A small thumb latch, 1.52 mm thick with a 5 mm hole, must swing freely on this screw and yet never work it loose. From the face of the hardened steel blade that carries it, upwards, come a wave washer 0.6 mm high with a 5.1 mm bore, pressing with 47 N, and then the latch; downwards the blade is 3.2 mm thick and tapped M4 right through. The thumb may press down with 50 N at 22 mm from the axis, and pulling on the locked shears puts about 1,050 N sideways on the screw; the joint is washed in dishwashers, and 200,000 screws are used a year.

The latch must stay free while the screw is tight, so the screw has a shoulder. It is 4.85 mm across and 2.12 mm long, exactly the washer's gap plus the latch. It seats on the blade, and the washer alone sets the drag.

I cold-head it in stainless 304, turn the neck and roll the thread. The head is 6.6 mm across, 0.8 mm over the edge of the latch's hole all round, and domed so that it does not catch the thumb.

Under the shoulder a neck 3.2 mm in diameter and 0.7 mm long lets the shoulder seat without the thread's run-out in the way. Its 8 mm² sees 1,050/8 = 130 MPa in shear and, as the screw tips on its shoulder's rim, 1,050 × 1.4/2.4/8 = 77 MPa in tension. The M4 thread ends flush with the blade's far side, so nothing sticks out. A slot 0.8 mm wide and 1.1 mm deep takes the screwdriver; threadlocker does the rest.

The model, in CadQuery:

```python
"""Latch screw, head up. z = 0 is the underside of the head; the blade's face is at z = -2.12."""

import math

import cadquery as cq

BLADE_T = 3.2
HEAD_D = 13
HEAD_H = 3.4
LATCH_T = 1.52
LATCH_HEAD_D, LATCH_HEAD_RIM, LATCH_DOME_D, LATCH_HEAD_H = 6.6, 0.7, 5.6, 2.2
LATCH_SLOT_W = 0.8
LATCH_SLOT_DEPTH = 1.1
SHOULDER_D, LATCH_M, LATCH_PITCH, RELIEF_D = 4.85, 4, 0.7, 3.2  # the shoulder seats on the blade
WAVE_GAP = 0.6


def thread_profile(d, neck_r, neck_l, shoulder, tip):
    """From a screw's shoulder to its tip: a plain neck, then the thread."""
    return [(neck_r, -shoulder), (neck_r, -shoulder - neck_l), (d / 2, -shoulder - neck_l), (d / 2, -tip), (0, -tip)]


def dome(radius, rim, top):
    """The middle and end points of the crown's arc, which is level at (0, top)."""
    height = top - rim
    sphere_r = (radius**2 + height**2) / (2 * height)
    half = math.atan2(radius, sphere_r - height) / 2
    return (sphere_r * math.sin(half), top - sphere_r * (1 - math.cos(half))), (radius, rim)


def slotted_screw(head, crown, top, below, slot_w, slot_z):
    """A slotted screw along z, with the underside of its head at z = 0."""
    slot = (
        cq.Workplane("XY", origin=(0, 0, slot_z))
        .box(2 * HEAD_D, slot_w, HEAD_H, centered=(True, True, False))
    )
    return (
        cq.Workplane("XZ")
        .moveTo(0, top)
        .threePointArc(*crown)
        .polyline([*head, *below], includeCurrent=True)
        .close()
        .revolve(360, (0, 0, 0), (0, 1, 0))
        .cut(slot)
    )


LATCH_CROWN = dome(LATCH_DOME_D / 2, LATCH_HEAD_RIM, LATCH_HEAD_H)
SHOULDER_L = WAVE_GAP + LATCH_T
LATCH_SCREW_L = SHOULDER_L + BLADE_T
LATCH_HEAD = [(LATCH_HEAD_D / 2, LATCH_HEAD_RIM), (LATCH_HEAD_D / 2, 0), (SHOULDER_D / 2, 0), (SHOULDER_D / 2, -SHOULDER_L)]

thread = thread_profile(LATCH_M, RELIEF_D / 2, LATCH_PITCH, SHOULDER_L, LATCH_SCREW_L)

result = slotted_screw(LATCH_HEAD, LATCH_CROWN, LATCH_HEAD_H, thread, LATCH_SLOT_W, LATCH_HEAD_H - LATCH_SLOT_DEPTH)
```
